- The end leaf of the squeezed stack in a posed figure's chest hinge. It is fixed to the belly, and the chest bends 20 degrees each way.
- Datum: the hinge bolt, M8, along x. y points backward, z up.
- On one face a ring of the next leaf, 40 mm outside and 30 inside, rubs round the bolt. On the other a 20 mm sleeve with an 8.4 mm bore presses with 1,840 N.
- Space between neighbours: 10.5 mm, less the ring's 0.5.
- Below: a 6 mm board with its top at z = -50, lying on a 10 mm roof. Both may be cut through.
- The leaf shows in an opening in the chest's front, whose outer face is at y = -74. The chest's back has its inner face at y = 85.
- Quantity: one a year.

Most of this piece follows from the 1,840 N. Under the sleeve it bears on about 242 mm², allowing for the hole's lead-in, which is 7.6 N/mm². Birch plywood takes that across its face. The leaf is routed and faced to 9.5 mm. It stays flat on both sides, because the neighbour already has the ring.

The hole is 8.4 mm, so the sleeve stops against the leaf and doesn't pass through. One rubbing face brakes with 0.3 × 1840 × 0.0176 = 9.7 N m. Two tenons 56 mm apart take this as a pair of 173 N forces. Each is 20 wide and 15 long, through the 6 mm board and 9 into the roof. With 2 × 20 × 9 mm² of glue in the roof alone, that is 0.5 N/mm².

The front edge is at y = -74, flush with the chest, and the rear edge at 64. The upper corners slope to a flat top at z = 40.

CAD program (CadQuery, mm):

```python
"""Grille jaw, drawn flat: X is the brief's y (backward), Y its z (up), and Z its x, along the bolt. The leaf lies from Z = 0.25 to 9.75."""

import cadquery as cq

THIN = 6
PLY = 10
INSIDE_R = 3.5
LEAD_IN = 0.6
BORE = {4: 4.3, 5: 5.3, 6: 6.4, 8: 8.4, 10: 10.5}  # pivot holes by bolt size: ISO 273, fine
RUN = 0.5  # on each face of a leaf, and round a sleeve
FIN_TENON = 20
FIN_TENON_Y = 28
KEY_DEPTH = 9
COLLAR_Z = 1301
CHEST_Z = 1401
BELLY_ROOF = 34
BELLY_BROW = (121, BELLY_ROOF + PLY)
GRILLE_FLOOR = COLLAR_Z + BELLY_BROW[1] + THIN - CHEST_Z
GRILLE_FIN = [(-74, GRILLE_FLOOR), (64, GRILLE_FLOOR), (64, 2), (25, 40), (-25, 40), (-74, 2)]


def necked_tenon(profile, u, root, width, depth):
    """On a leaf's lower edge. The cutter's reliefs are in its flanks, where the mortise hides them."""
    left, right = u - width / 2, u + width / 2
    return (
        profile.lineTo(left, root)
        .threePointArc((left + INSIDE_R, root - INSIDE_R), (left, root - 2 * INSIDE_R))
        .lineTo(left, root - depth)
        .lineTo(right, root - depth)
        .lineTo(right, root - 2 * INSIDE_R)
        .threePointArc((right - INSIDE_R, root - INSIDE_R), (right, root))
    )


hole = BORE[8]

profile = cq.Workplane("XY").workplane(offset=RUN / 2).moveTo(*GRILLE_FIN[0])
for y in (-FIN_TENON_Y, FIN_TENON_Y):
    profile = necked_tenon(profile, y, GRILLE_FLOOR, FIN_TENON, THIN + KEY_DEPTH)
for corner in GRILLE_FIN[1:]:
    profile = profile.lineTo(*corner)

# The hole for the bolt, and the lead-in on both sides of the hole and the rim
result = (
    profile.close()
    .moveTo(0, 0)
    .circle(hole / 2)
    .extrude(PLY - RUN)
    .faces("<Z or >Z")
    .edges()
    .chamfer(LEAD_IN)
)
```
